Maintenance staff take off a robot arm's forearm cover to change a fuse, and put it back by feel. Something must seal the joint against splashes and brake dust each time, without a torque wrench.

In the plane of the joint, from its centre, in mm:
- The housing's rim is an oval of 103 x 98 outside and about 88 x 84 inside, as cast. Three screw bosses stand in from it, as far as an oval of 71.5 x 68.
- The cover's flat land runs from the outer oval in to 71.5 x 68.
- Three round stops on the cover, which is PA12 nylon, 6.6 across, surround its M3 screws at (-42.1, 0) and (14.4, ±37.6). They meet the housing and leave a gap of 1.3.
- 40 a year, with no money for tooling.

The stops fix the gap at 1.3 mm, so the seal only has to be soft and thicker than that. They are nylon, though, with 25 mm² each round a 3.4 mm screw hole: at 45 MPa they yield under 1.1 kN, which an M3 screw reaches at about 0.7 N m. The cover gives sooner under the screws' 5.5 mm heads, which bear on 14.7 mm² each: at 0.66 kN, or about 0.4 N m. So the screws are turned only until the stops are felt to land, with the fingers on the key's short arm. Closed-cell foam of 2 mm is squeezed by 35%, enough to follow an uneven rim and still spring back after the cover has been off.

It is one flat ring, laser cut from sheet, so there is no die to pay for. Its outside follows the rim. Its inside follows the cover's land, which makes the ring about 15 mm wide: it covers the rim and the three bosses in one plain shape, and is easy to handle.

Holes of 7 mm clear the 6.6 mm stops by 0.2 mm all round. They also locate the gasket on the cover while it is being closed. More than 5 mm of foam remains outside each hole, which seals the joint's edge there. The screws' own holes run through the cover, so a splash can also follow a screw down to its stop. The foam squeezed on the boss closes all round the stop and keeps it from the inside; it is 2.5 mm wide at its narrowest.

The model, in CadQuery:

```python
"""Forearm gasket."""

import math
import cadquery as cq

POSTS = (70, 180, 290)
ROOT = dict(r=49, slope=18, boss_r=40)
GASKET_T = 2
LID_BOSS = 6.6


def polar(r, angle):
    return (r * math.cos(math.radians(angle)), r * math.sin(math.radians(angle)))


def rim_oval(r):
    return (r / math.cos(math.radians(ROOT["slope"])), r)


def lid_holes():
    stretch = 1 / math.cos(math.radians(ROOT["slope"]))
    return [(x * stretch, y) for x, y in (polar(ROOT["boss_r"], a) for a in POSTS)]


gasket = (
    cq.Workplane("XY")
    .ellipse(*rim_oval(ROOT["r"]))
    .ellipse(*rim_oval(ROOT["boss_r"] - 6))
    .extrude(GASKET_T)
    .faces(">Z")
    .workplane(origin=(0, 0, 0))
    .pushPoints(lid_holes())
    .hole(LID_BOSS + 0.4)
)

result = gasket
```
